Please draw the first gear of a prosthetic hand's drive. It sits on the motor shaft and turns three planet gears inside a fixed ring of 60 teeth; the stage must reduce 6:1.

The planets have 24 teeth of module 0.4, 20° pressure angle and a profile shift of -0.3. Their centres lie 7.2 mm from the axis, and they occupy 1.7 to 3.7 mm above the motor's face. A carrier plate turns from 3.8 mm on.

The shaft is 2 mm across with a flat 0.75 mm from its centre. The flat begins at 1.7 mm, which makes a stop, and ends at 3.7 mm. A plate with a 6 mm bore must slip over your gear afterwards.

Speed reaches 10,300 rpm, and stall torque is 13.8 mN m. It runs in grease. Yearly need: 1,000.

A reduction of 6:1 with a ring of 60 teeth needs 60 / (6 - 1) = 12 teeth. So few would be undercut at 20° without correction. A profile shift of +0.3 avoids that, and against the planets' -0.3 it keeps the centre distance at 7.2 mm.

The tips are then 5.84 mm across, which passes the 6 mm bore. The gear is 2 mm long, as wide as the planets and as long as the shaft's flat.

Strength is no issue: at stall each mesh carries 13.8 / 3 / 2.4 = 1.9 N. Wear at 10,300 rpm matters more, so I use 42CrMo4, turned and hobbed.

The bore is broached to the shaft's flatted shape, so the flat carries the torque and bonding only has to keep the gear in place. About 1 mm of steel remains between bore and tooth roots. With no hub, the teeth run the full length and can be hobbed straight through.

The part in build123d (millimetres):

```python
"""Motor pinion. Z counts from its lower end, which sits 1.7 mm above the motor's face."""

from math import acos, cos, pi, radians, sin, tan
from build123d import *

PRESSURE_ANGLE = radians(20)
MODULE = 0.4
BACKLASH = 0.03
SUN = (12, 0.3)
MOTOR_SHAFT_D = 2
MOTOR_FLAT = 0.25
PLANET_W = 2


def tooth_ring(teeth, flank, root=None):
    """A toothed outline. flank: three points (radius, half angle) from foot to tip; root: the radius in the middle of a gap."""
    def at(r, angle):
        return r * cos(angle), r * sin(angle)

    (foot, wide), (tip, narrow), half = flank[0], flank[-1], pi / teeth
    with BuildSketch(mode=Mode.PRIVATE) as sketch:
        with BuildLine():
            for mid in (2 * half * k for k in range(teeth)):
                for side in (-1, 1):
                    ThreePointArc(*(at(r, mid + side * angle) for r, angle in flank))
                ThreePointArc(at(tip, mid - narrow), at(tip, mid), at(tip, mid + narrow))
                ThreePointArc(at(foot, mid + wide), at(root or foot, mid + half), at(foot, mid + 2 * half - wide))
        make_face()
    return sketch.sketch


def gear_outline(gear, backlash=BACKLASH, addendum=1, dedendum=1.25):
    """An involute spur gear with a tooth on +X."""
    teeth, shift = gear
    pitch = MODULE * teeth / 2
    base, root, tip = pitch * cos(PRESSURE_ANGLE), pitch + MODULE * (shift - dedendum), pitch + MODULE * (shift + addendum)

    def half_angle(r):
        roll = acos(min(base / r, 1))
        return (pi / 2 + 2 * shift * tan(PRESSURE_ANGLE) - backlash / MODULE) / teeth + tan(PRESSURE_ANGLE) - PRESSURE_ANGLE - tan(roll) + roll

    foot = root + 0.2 * MODULE * (dedendum > 1)  # the gap's floor is rounded
    return tooth_ring(teeth, [(r, half_angle(r)) for r in (foot, (foot + tip) / 2, tip)], root)


def flatted_shaft():
    with BuildSketch(mode=Mode.PRIVATE) as section:
        Circle(MOTOR_SHAFT_D / 2)
        with Locations((MOTOR_SHAFT_D - MOTOR_FLAT, 0)):
            Rectangle(MOTOR_SHAFT_D, MOTOR_SHAFT_D, mode=Mode.SUBTRACT)
    return section.sketch


with BuildPart() as pinion:
    extrude(gear_outline(SUN), PLANET_W, dir=(0, 0, 1))
    extrude(flatted_shaft(), PLANET_W, mode=Mode.SUBTRACT)

result = pinion.part
```
